- Hollow link between a robot's last two joints, A and B.
- Datum: axis A, z = 0 at A's output hub, plus away from drive A.
- Hub A: Ø37.9, six M3 on Ø29, Ø3 pin at radius 15.5, midway between two of them on the side that drive B faces. Peak 28 N m.
- Fixed neck A: Ø67, reaching forward to z −11. A Ø75 cover ring ends at z −23.5.
- Axis B: square to A, 76 to the side, through z −27.
- Drive B: face 65.5 from axis A. Housing Ø61, about 100 long with board and wires, six radial M3 threads 20 behind the face, Ø4 pin at 17, midway between two of them, 60° from the side of axis A toward plus z.
- Cover ring B: bore 67, outside 78, from the face to 31.5 behind it.
- A push-in cover, Ø39.6 on a Ø36 groove 3 wide, closes the end over hub A, its seat at z 25.
- Wires pass from A to B. 0 to 50 °C.
- 1,500 a year.

Two crossing barrels with a way for wires between them make a closed, curved hollow. I cast it in A356 by the investment process with 2.5 mm walls, and machine only the seats, slot, holes and end opening.

Hub A is bolted to a web 4 mm thick, with a 2 mm deep Ø38 recess that centres it. The peak of 28 N m puts 28 / (6 × 0.0145) = 322 N on each M3. The screws go in from the end: with 5.5 mm heads on Ø29 they need 34.5 mm, and the collar for the cover is open to 36. A Ø22 hole in the web passes the wires, and an M2.5 thread beside it takes their tie.

Over the fixed neck the barrel is Ø70 inside, 1.5 mm clear. At B, a neck with a 61 mm bore and 3 mm wall takes six countersunk M3 screws and has a slot for the pin. Above it the can leaves about 101 mm for the drive's 100, so only 1 mm over the wires.

The part in build123d (millimetres):

```python
"""Wrist shell, drawn where it stands in the robot.

Axis A runs along +Y through x 131, z 209, and the brief's z = 0 lies at y 27. Axis B runs along Z at x 207, y 0, and drive B faces down.
J1 to J6 are the robot's joints: J5 is drive A, J6 drive B. The J5 module's z starts 9 mm below hub A's face.
The badge is the push-in cover, a band is a cover ring. The other links' rows only place their joints.
"""

import functools
import math
from types import SimpleNamespace
from build123d import *

SHOULDER_Z = 267
UPPER_ARM, UPPER_OFFSET = 284.5, 53.5
FOREARM, ELBOW_OFFSET = 342.5, 77.5
WRIST_OFFSET, WRIST_DROP = 76, 97
ELBOW_X, ELBOW_Z = UPPER_OFFSET, SHOULDER_Z + UPPER_ARM
WRIST_X, WRIST_Z = ELBOW_X + ELBOW_OFFSET, ELBOW_Z - FOREARM
TOOL_X, TOOL_Z = WRIST_X + WRIST_OFFSET, WRIST_Z - WRIST_DROP
WALL = 2.5
ELBOW_DROP = 82  # from J3 down to the elbow link's cross barrel
ELBOW_SPAN = math.hypot(ELBOW_OFFSET, ELBOW_DROP)
NEAR, FAR = 42 - ELBOW_SPAN, -42 - ELBOW_SPAN
SHOULDER_ROWS = [
    (47, 155, -47, 155, 47), (47, 160, -47, 160, 47), (47, 168, -47, 172, 47), (45, 184, -48, 195, 47), (36, 202, -54, 222, 47),
    (22, 211, -61, 250, 48), (13, 215, -63, 278, 49, 1, 1.1), (9, 218, -50, 305, 49, 1, 1.1), (10, 220, -23, 314, 48),
    (13, 220, 1, 314, 47), (16, 220, 14, 314, 47), (20, 220, 20, 314, 47)]
UPPER_ARM_ROWS = [
    (62, 314, 62, 220, 47), (66, 314, 68, 220, 47), (71, 314, 82, 219, 47), (76, 314, 103, 223, 47), (80, 316, 115, 246, 47, 1, 1.3),
    (82, 318, 117, 285, 47, 1.3, 1.6), (83, 321, 117, 321, 47, 1.5, 1.6), (82, 323, 117, 357, 47, 1.3, 1.6), (80, 325, 115, 397, 47, 1, 1.3),
    (75, 327, 104, 418, 47), (67, 327, 82, 421, 47), (52, 327, 62, 421, 47), (28, 327, 50, 421, 47), (0, 327, 44, 421, 47),
    (-28, 330, 42, 423, 47, 1.1, 1), (-42, 352, 42, 426, 46, 1.15, 1), (-42, 388, 42, 430, 44), (-42, 425, 42, 440, 42),
    (-43, 455, 40, 456, 42), (-45, 482, 36, 474, 42), (-54, 510, 17, 503, 43), (-63, 540, -1, 527, 43), (-69, 570, -7, 534, 43, 1.2, 1),
    (-71, 602, -5, 536, 43, 1.3, 1), (-59, 619, -1, 536, 42, 1.05, 1), (-33, 620, 4, 536, 42), (-4, 620, 11, 536, 42), (16, 620, 18, 536, 42), (25, 620, 25, 536, 42)]
ELBOW_ROWS = [
    (65, NEAR, 65, FAR, 42), (69, NEAR, 71, FAR, 42), (73, NEAR, 83, FAR, 42), (78, NEAR, 100, FAR + 3, 42), (82, -68, 110, -133, 42, 1, 1.3),
    (85, -63, 112, -95, 42, 1.3, 1.6), (86, -57, 112, -57, 42, 1.5, 1.6), (85, -51, 112, -19, 42, 1.3, 1.6), (82, -46, 110, 19, 42, 1, 1.3),
    (76, -42, 99, 39, 42), (66, -42, 78, 42, 42), (54, -42, 60, 42, 42, 1, 1, 0.25), (38, -42, 51, 40, 42, 1, 1, 0.55), (14, -42, 46, 39, 42, 1, 1, 0.85),
    (-16, -42, 44, 39, 43, 1, 1, 1), (-37, -28, 43, 40, 43, 1, 1, 1), (-42, -2, 42, 41, 42, 1, 1, 1), (-42, 24, 42, 43, 42, 1, 1, 1),
    (-42, 38, 42, 45, 42, 1, 1, 1), (-42, 46.5, 42, 46.5, 42, 1, 1, 1)]
FOREARM_ROWS = [
    (42, 383, -42, 383, 42), (42, 376, -42, 376, 42), (42, 362, -42, 364, 42), (42, 349, -42, 352, 42), (39, 337, -45, 342, 42),
    (14, 333, -54, 332, 39), (-18, 327, -67, 320, 38), (-38, 306, -80, 303, 38, 1.2, 1.1), (-44, 285, -88, 281, 38, 1.3, 1.2),
    (-45, 266, -91, 255, 38, 1.3, 1.25), (-44, 254, -92, 225, 38, 1.15, 1.3), (-41, 248, -90, 192, 38, 1, 1.3), (-36, 246.5, -77, 173, 37.5, 1, 1.05),
    (-29, 246.5, -52, 171.5, 37.5), (-20, 246.5, -28, 171.5, 37.5), (-13, 246.5, -14, 171.5, 37.5), (-8, 246.5, -8, 171.5, 37.5)]
WRIST_ROWS = [
    (4, 37.5, 4, -37.5, 37.5), (7, 37.5, 9, -37.5, 37.5), (10, 38, 24, -37.5, 37.5), (12, 41, 44, -37.5, 37.5), (12, 45, 56, -36, 38, 1, 1.05),
    (10, 49, 58, -20, 38, 1, 1.6), (6, 53, 58, 10, 37, 1, 2.2), (0, 58, 55, 34, 34, 1, 1.8), (-7, 66, 42, 58, 30, 1, 1.3), (-12, 76, 28, 82, 26)]


def level(y, s, across, turn):
    return Vector(WRIST_X + s, y, WRIST_Z + across)


def inset(rows, wall):
    """The rows of the room inside a link."""
    sides = [[Vector(*row[k:k + 2]) for row in rows] for k in (0, 2)]
    moved = []
    for side, other in zip(sides, sides[::-1]):
        legs = [(b - a).normalized() for a, b in zip(side, side[1:])]
        inward = Vector(0, 0, math.copysign(wall, legs[0].cross(other[0] - side[0]).Z))
        points = [p + inward.cross(a + b) / (1 + a.dot(b)) for p, a, b in zip(side, [legs[0], *legs], [*legs, legs[-1]])]
        moved.append(points)
    return [(a.X, a.Y, b.X, b.Y, row[4] - wall, *row[5:]) for a, b, row in zip(*moved, rows)]


def skin(rows, chart):
    """A smooth solid along the rows: four conics round each section, a cubic spline along the link."""
    net = []
    for ya, sa, yb, sb, half, full_a, full_b, turn in ((*row, *(1, 1, 0)[len(row) - 5:]) for row in rows):
        ring = []
        for u, v in ((1, 0), (1, 1), (0, 1), (-1, 1), (-1, 0), (-1, -1), (0, -1), (1, -1), (1, 0)):
            weight = (full_a if u > 0 else full_b) / math.sqrt(2) if u and v else 1
            ring.append((*(chart((ya + yb + (ya - yb) * u) / 2, (sa + sb + (sa - sb) * u) / 2, half * v, turn) * weight), weight))
        net.append(ring)
    mix = lambda rings, shares: [[sum(w * p[i] for w, p in zip(shares, points)) / sum(shares) for i in range(4)] for points in zip(*rings)]
    net = [mix(net[:2], (2, -1)), *net, mix(net[-2:], (-1, 2))]
    spans = [[mix(net[k:k + 4], shares) for shares in ((1, 4, 1, 0), (0, 2, 1, 0), (0, 1, 2, 0), (0, 1, 4, 1))] for k in range(len(rows) - 1)]
    places = lambda ring, q: [Vector(*p[:3]) / p[3] for p in ring[q:q + 3]]
    weights = lambda ring, q: [p[3] for p in ring[q:q + 3]]
    faces = [Face.make_bezier_surface([places(r, q) for r in span], [weights(r, q) for r in span]) for span in spans for q in (0, 2, 4, 6)]
    faces += [Face(Wire([Edge.make_bezier(*places(r, q), weights=weights(r, q)) for q in (0, 2, 4, 6)])) for r in (spans[0][0], spans[-1][-1])]
    return Solid(Shell(faces))


def blend(a, b, size, stations=32):
    """The fillet round the seam where two skins cross, in two halves."""
    shells, sections = (a.shell(), b.shell()), []
    seam = Wire([e for e in (a + b).edges() if all(shell.distance_to(e @ 0.5) < 0.001 for shell in shells)])
    for p in (seam @ (k / stations) for k in range(stations)):
        normals = [min(shell.faces(), key=lambda f: f.distance_to(p)).normal_at(p) for shell in shells]
        toes = [shell.closest_points(p + (m - n * m.dot(n)).normalized() * size)[0] - n * 0.3 for shell, n, m in zip(shells, normals, normals[::-1])]
        root = p + (p - (toes[0] + toes[1]) / 2).normalized() * 5
        sections.append(Wire([Edge.make_bezier(toes[0], p, toes[1]), Edge.make_line(toes[1], root), Edge.make_line(root, toes[0])]))
    return [Solid.make_loft((2 * sections)[k:k + stations // 2 + 1]) for k in (0, stations // 2)]


DOWN = (Align.CENTER, Align.CENTER, Align.MAX)
FLIP = Rot(180, 0, 0)
CLEAR = {1.6: 1.8, 2.5: 2.9, 3: 3.4, 4: 4.5, 5: 5.5, 6: 6.6}
SUNK_HEAD = {3: (6.72, 2), 4: (8.96, 2.5)}  # ISO 10642: head, key
SUNK = 0.2  # countersunk heads lie this far under the face
SLIP = 0.03
KEY_PLAY = 0.05  # round a pin that clocks a link


def chamfered(profile):
    """Corners (diameter, z, chamfer) of a turned section as points (radius, z)."""
    corners, points = [Vector(p[0] / 2, p[1]) for p in profile], []
    for k, (p, here) in enumerate(zip(profile, corners)):
        ways = [(corners[j % len(corners)] - here).normalized() * p[2] for j in (k - 1, k + 1)] if len(p) > 2 else [Vector()]
        points += [((here + way).X, (here + way).Y) for way in ways]
    return points


def half_section(profile):
    with BuildSketch(Plane.XZ) as sketch:
        with BuildLine():
            Polyline(chamfered(profile), close=True)
        make_face()
    return sketch.sketch


def ring_profile(bore, d, z0, z1, edge=0.0):
    return [(*corner, edge) if edge else corner for corner in ((bore, z1), (d, z1), (d, z0), (bore, z0))]


def circle_of(count, pcd, z=0.0, start=0.0):
    return [Rot(0, 0, start + 360 * k / count) * Pos(pcd / 2, 0, z) for k in range(count)]


def radial(s, d, z, but=()):
    """Places round a cylinder that look outward, between the axial screws; none at the key."""
    angles = (s.clock + 360 * k // s.radials for k in range(s.radials))
    return [outward(angle, d, z) for angle in angles if angle not in (s.key_angle, *but)]


def outward(angle, d, z):
    return Rot(0, 0, angle) * Pos(d / 2, 0, z) * Rot(0, 90, 0)


def drilled(places, d, depth):
    with Locations(*places):
        Cylinder(d / 2, depth, align=DOWN, mode=Mode.SUBTRACT)


def countersunk(places, d, depth):
    mouth = SUNK_HEAD[d][0] / 2 + SUNK
    drilled(places, CLEAR[d], depth)
    with Locations(*(place * Pos(0, 0, 0.5) for place in places)):
        Cone(1, mouth + 0.5, mouth - 0.5, align=DOWN, mode=Mode.SUBTRACT)


SEAM, COLLAR, BAND_FRONT = 0.5, 2, 11  # gap between the housing and what turns on it, the housing's stop collar, the band's front edge
PILOT_TOP = 2
SEAT_SCREW_Z = -20
KEY = (4, 8)
SEAT_KEY_Z = -17
KEY_TURN = 150
FACE_KEY = (3, 8)
CUP_BOSS = 3
FRONT_WALL = 7
SPLINE_PILOT = 67
SEAL_CORD = 1
TUBE_BEARING = (10, 15, 4)
LIP_SEAL = (10, 14, 3)
CAM_SPIGOT = 1.5
TUBE_STOP = 1
SHIELD = 3
SHIELD_SPIGOT = 1.5
WAVE_SPRING = 0.5
BRAKE_W = 10
STANDOFF = 10
MAGNET_AT = 14.2
PIN_CAP, PIN_ROOM = 1, 0.3  # wall and gap over the ends of the roll pins inside a drive


def module(**sizes):
    s = SimpleNamespace(**{"face": 0, "hub": 0.7, "neck_end": -COLLAR, "screw_z": SEAT_SCREW_Z, "ring_pcd": sizes["pcd"]} | sizes)
    s.key_angle = s.clock + KEY_TURN
    s.web += s.face
    s.cup_z = s.face - s.bearing_w - s.hub
    s.clamp_z = s.cup_z - CUP_BOSS - s.clamp
    s.pin_z = s.web - PIN_CAP - PIN_ROOM - s.pin[1]
    s.spline_z = s.cup_z - s.cup
    s.motor_z = s.spline_z - s.spline_w
    s.cam_z = s.motor_z + 0.3
    s.tube_bearing_z = s.cam_z - CAM_SPIGOT - TUBE_BEARING[2]
    s.lip_seal_z = s.tube_bearing_z - 0.5 - LIP_SEAL[2]
    s.winding_z = s.motor_z - FRONT_WALL - 1
    s.stack_z = s.winding_z - (s.stator_w - s.stack) / 2
    s.shield_z = s.winding_z - s.stator_w - 1 - SHIELD_SPIGOT
    s.brake_z = s.shield_z - SHIELD
    s.rear_bearing_z = s.brake_z + 1 + WAVE_SPRING
    s.magnet_z = s.brake_z - MAGNET_AT
    s.board_z = s.brake_z - BRAKE_W - STANDOFF
    s.tube_z = s.face + PILOT_TOP - TUBE_STOP
    s.tube = math.ceil(s.tube_z - s.board_z)
    s.liner = s.tube + s.web - s.tube_z
    s.seal_bore = SPLINE_PILOT if s.face else s.spline_d - 2 * SEAL_CORD
    s.shield_pcd = (s.barrel + 0.6 + s.stator_d) / 2
    return s


LARGE = module(name="Large", frame=25, series="cup", neck=91, body=86, barrel=79.4, radials=12, clock=15, neck_end=-9.5, screw_z=-15.5,
               face=18, hub=4.2, bearing_d=68, bearing_w=12, race=50, ring_pcd=60, pilot=42, static_kn=9,
               spline_d=85, spline_w=10, pcd=75, bolts=12, bolt=30, bolt_z=-4.5, pitch_d=63.5, cup=21.8, boss=40, boss_pcd=30, boss_bolts=8, boss_bolt=5,
               web=8, boss_bolt_length=35, clamp=5, pin=(4, 32), pin_pcd=32, pin_gaps=(0, 3, 5), bridge_spacer=15,
               stator_d=70, stack=18, stator_w=28, gap_d=51, rotor_bore=40, lead_r=28, gauge=16, amps=15, cooled=True, brake_d=56,
               motor_nm=1.25, brake_nm=1.0, gear_nm=67, rated=81, peak=130, grams=(125, 84, 126, 161, 110, 112, 145, 205, 125))
MEDIUM = module(name="Medium", frame=17, series="high-torque cup", neck=76, body=70, barrel=69.4, radials=6, clock=15, bearing_d=62, bearing_w=10, race=42, pilot=28, static_kn=7.5,
                spline_d=60, spline_w=6.5, pcd=54, bolts=12, bolt=40, bolt_z=-4.5, pitch_d=43.2, cup=21.4, boss=27.2, boss_pcd=19, boss_bolts=6, boss_bolt=5,
                web=9, boss_bolt_length=30, clamp=5, pin=(3, 26), pin_pcd=22, pin_gaps=(0, 2, 3), bridge_spacer=20,
                stator_d=60, stack=14, stator_w=23, gap_d=43, rotor_bore=33, lead_r=24.5, gauge=18, amps=8.3, cooled=False, brake_d=52,
                motor_nm=0.7, brake_nm=0.6, gear_nm=31, rated=45, peak=70, grams=(70, 32, 45, 95, 80, 69, 110, 100, 105))
SMALL = module(name="Small", frame=14, series="cup", neck=67, body=61, barrel=60.4, radials=6, clock=45, bearing_d=55, bearing_w=10, race=33, pilot=24, static_kn=6,
               spline_d=50, spline_w=6, pcd=44, bolts=6, bolt=35, bolt_z=-5.5, pitch_d=35.6, cup=18.5, boss=23, boss_pcd=17, boss_bolts=6, boss_bolt=3,
               web=5.5, boss_bolt_length=25, clamp=4, pin=(3, 24), pin_pcd=17.5, pin_gaps=(0, 2, 3),
               stator_d=50, stack=8, stator_w=16, gap_d=35, rotor_bore=26, lead_r=19.5, gauge=22, amps=2.3, cooled=False, brake_d=50,
               motor_nm=0.25, brake_nm=0.3, gear_nm=7.8, rated=11, peak=28, grams=(42, 19, 27, 40, 43, 33, 100, 68, 85))


def key_place(s, z):
    return outward(s.key_angle, s.body, z)


HUB_D, HUB_FRONT, HUB_PCD, HUB_BOLTS = 38, 9, 29, 6
HUB_KEY = Pos(HUB_PCD / 2 + 1, 0, HUB_FRONT)


def joint(size, skin_d, edge, way, leads, band, front=BAND_FRONT):
    """edge: where the band ends toward the next link, front ahead of the module's zero; leads: the side of the motor's leads."""
    place = Plane(Vector(edge) - Vector(way) * front, x_dir=leads, z_dir=way).location
    return SimpleNamespace(size=size, skin=skin_d, place=place, front=front, rear=front - band)


TOOL_LENGTH = 31
JOINTS = [joint(LARGE, 94, (0, 0, SHOULDER_ROWS[0][1]), (0, 0, 1), (-1, 0, 0), 42),
          joint(LARGE, 94, (0, UPPER_ARM_ROWS[0][0], SHOULDER_Z), (0, 1, 0), (0, 0, 1), 42),
          joint(MEDIUM, 84, (ELBOW_X, ELBOW_ROWS[0][0], ELBOW_Z), (0, 1, 0), (5, 0, 8), 40),
          joint(MEDIUM, 84, (WRIST_X, 0, FOREARM_ROWS[0][1]), (0, 0, -1), (0, -1, 0), 40),
          joint(SMALL, 75, (WRIST_X, WRIST_ROWS[0][0], WRIST_Z), (0, 1, 0), (0, 0, -1), 12, SEAT_SCREW_Z + 6),
          joint(SMALL, 78, (TOOL_X, 0, TOOL_Z + TOOL_LENGTH), (0, 0, -1), (1, -1, 0), 32, SEAM)]
LIP = 3  # the ring that ties a neck to its shell


def seat_profile(j, stock=0.0, outside=0.0):
    """The neck that holds a module"""
    bore, neck, end, edge = j.size.body - 2 * stock, j.size.neck + 2 * outside, stock + j.size.neck_end, () if stock else (0.4,)
    return [(bore, end, *edge), (neck, end), (neck, j.rear), (j.skin - 2, j.rear), (j.skin - 2, j.rear - LIP), (bore, j.rear - LIP)]


def seat_screws(j):
    """Places of the screws that hold a drive in its neck; one is left out at J2."""
    return radial(j.size, j.size.neck, j.size.screw_z, (195,) if j is JOINTS[1] else ())


def slot_floor(key_z):
    return key_z + math.copysign(KEY[0] / 2 + 0.3, key_z)


def key_slot(j, key_z):
    """From a neck's end to just past its pin"""
    with Locations(j.place * key_place(j.size, slot_floor(key_z) / 2)):
        Box(abs(slot_floor(key_z)), KEY[0] + KEY_PLAY, KEY[1], mode=Mode.SUBTRACT)


CAN_D, CAN_TOP, CAN_EDGE, CAN_WAIST, CAN_BLEND = 75, 247, 16, 200, 8
WEB, WEB_PILOT, WEB_BORE = 4, 2, 22  # the web that is bolted to J5
WEB_ANCHOR = circle_of(1, HUB_PCD, HUB_FRONT + WEB, 120)[0]  # J5's wires are tied here
BADGE_D, BADGE_BORE, BADGE_SEAT, BADGE_LIP, BADGE_TOP = 40, 36, 34, 3, 39  # along the J5 module's z
BADGE_EDGE = 0.4  # the chamfer round the badge's opening


def can(wall):
    """The housing of J6, or with wall the room inside it."""
    j = JOINTS[5]
    foot = j.place.position.Z - j.rear
    with BuildPart() as body:
        with BuildSketch(Plane.XZ) as section:
            Polygon((0, foot), (j.skin / 2 - wall, foot), (CAN_D / 2 - wall, CAN_WAIST), (CAN_D / 2 - wall, CAN_TOP - wall), (0, CAN_TOP - wall), align=None)
            fillet(section.vertices().group_by(Axis.Y)[-1].sort_by(Axis.X)[-1], CAN_EDGE - wall)
        revolve(axis=Axis.Z)
    return Pos(TOOL_X, 0) * body.part


def wrist_room(stock=0.0):
    """The hollow of the wrist link, less the web and the badge's collar."""
    j = JOINTS[4]
    with BuildPart() as room:
        add(skin(inset(WRIST_ROWS, WALL), level))
        add(can(WALL))
        web = [(WEB_BORE, HUB_FRONT + WEB), (j.skin - 2, HUB_FRONT + WEB), (j.skin - 2, HUB_FRONT), (HUB_D + 6, HUB_FRONT), (HUB_D + 6, HUB_FRONT - WEB_PILOT),
               (HUB_D - 2 * stock, HUB_FRONT - WEB_PILOT), (HUB_D - 2 * stock, HUB_FRONT - stock), (WEB_BORE, HUB_FRONT - stock)]
        for profile in (web, ring_profile(BADGE_BORE - 2, BADGE_D + 4, BADGE_SEAT - BADGE_LIP, BADGE_TOP + 2)):
            revolve(j.place * half_section(profile), Axis(j.place), mode=Mode.SUBTRACT)
    return room.part


BADGE_OPENING = [(0, BADGE_TOP + 20), (BADGE_D, BADGE_TOP + 20), (BADGE_D, BADGE_SEAT), (BADGE_BORE, BADGE_SEAT), (BADGE_BORE, BADGE_SEAT - BADGE_LIP), (0, BADGE_SEAT - BADGE_LIP)]


def wrist_skin():
    arm, housing = skin(WRIST_ROWS, level), can(0)
    band_room = JOINTS[5].place * Pos(0, 0, JOINTS[5].rear) * Solid.make_cylinder(JOINTS[5].skin / 2 + 0.5, 10)
    return sum(blend(arm, housing, CAN_BLEND), arm + housing) - band_room


def badge_rim(stations=24):
    """Places round the edge where the badge's opening meets the curved skin, in the J5 module's frame."""
    arm = JOINTS[4].place.inverse() * skin(WRIST_ROWS, level)
    return [p * Pos(0, 0, max(point.Z for point, _ in arm.find_intersection_points(Axis(p)))) for p in circle_of(stations, BADGE_D, start=180 / stations)]


def rim_chamfer(rim, size):
    """What a chamfer takes off a mouth that rises and falls: a cone of 90 degrees that follows its rim."""
    return Solid.make_loft([Wire([Edge.make_spline([(p * Pos(out, 0, out - size)).position for p in rim], periodic=True)]) for out in (-1, 2)], ruled=True)


@functools.cache
def make_wrist():
    near, far = JOINTS[4:]
    with BuildPart() as wrist:
        add(wrist_skin())
        add(wrist_room(), mode=Mode.SUBTRACT)
        revolve(near.place * half_section(BADGE_OPENING), Axis(near.place), mode=Mode.SUBTRACT)
        add(near.place * rim_chamfer(badge_rim(), BADGE_EDGE), mode=Mode.SUBTRACT)
        revolve(far.place * half_section(seat_profile(far)), Axis(far.place))
        drilled([near.place * p for p in circle_of(HUB_BOLTS, HUB_PCD, HUB_FRONT + WEB, 30)], CLEAR[3], WEB)
        drilled([near.place * HUB_KEY * FLIP], FACE_KEY[0] + SLIP, WEB)
        drilled([near.place * WEB_ANCHOR], 2.5, WEB)
        countersunk([far.place * p for p in seat_screws(far)], 3, 4)
        key_slot(far, SEAT_KEY_Z)
    return wrist.part


result = make_wrist()
```
